- Takes odour out of the air that rises from a covered litter box.
- Sits on the floor of a compartment in the roof: 104 × 70 mm at the floor, corners R6, walls opening 2° upward.
- Air enters through nine slots in that floor, each 5 mm wide and 56 mm long, 10 mm apart, centred.
- The compartment is 41 mm deep to its rim. A roll of waste bags, 35 mm across, lies on top of the pad and must stay below the rim.
- No fan: air moves only by its own draught.
- Damp air with ammonia; the owner changes the pad by hand every few months.
- 60,000 a year with new boxes; spares come on top.

The roll leaves 41 − 35 = 6 mm, so the pad is 5 mm thick. With no fan the material must be open, and it must hold together when damp and handled: a felt loaded with activated carbon does both. Plain activated carbon takes up little ammonia, so the felt must be ordered with carbon impregnated for it, for instance with citric acid.

Air takes the easiest way, so the pad fills the floor from wall to wall, 104 × 70 mm with 6 mm corners. That covers all nine slots with 7 mm to spare at their ends. The compartment's walls open upward, so the pad drops in without being squeezed.

One plain outline with no holes can be blanked from sheet with a steel-rule die, and the pad fits either way up. How long the carbon lasts is to be tested.

CAD program (CadQuery, mm):

```python
"""Filter pad. A pad of carbon-loaded felt that covers the air slots"""

import cadquery as cq

BIN_W = 104
BIN_L = 70
BIN_R = 6
FILTER_T = 5

result = (
    cq.Workplane("XY")
    .rect(BIN_W, BIN_L)
    .extrude(FILTER_T)
    .edges("|Z")
    .fillet(BIN_R)
)
```
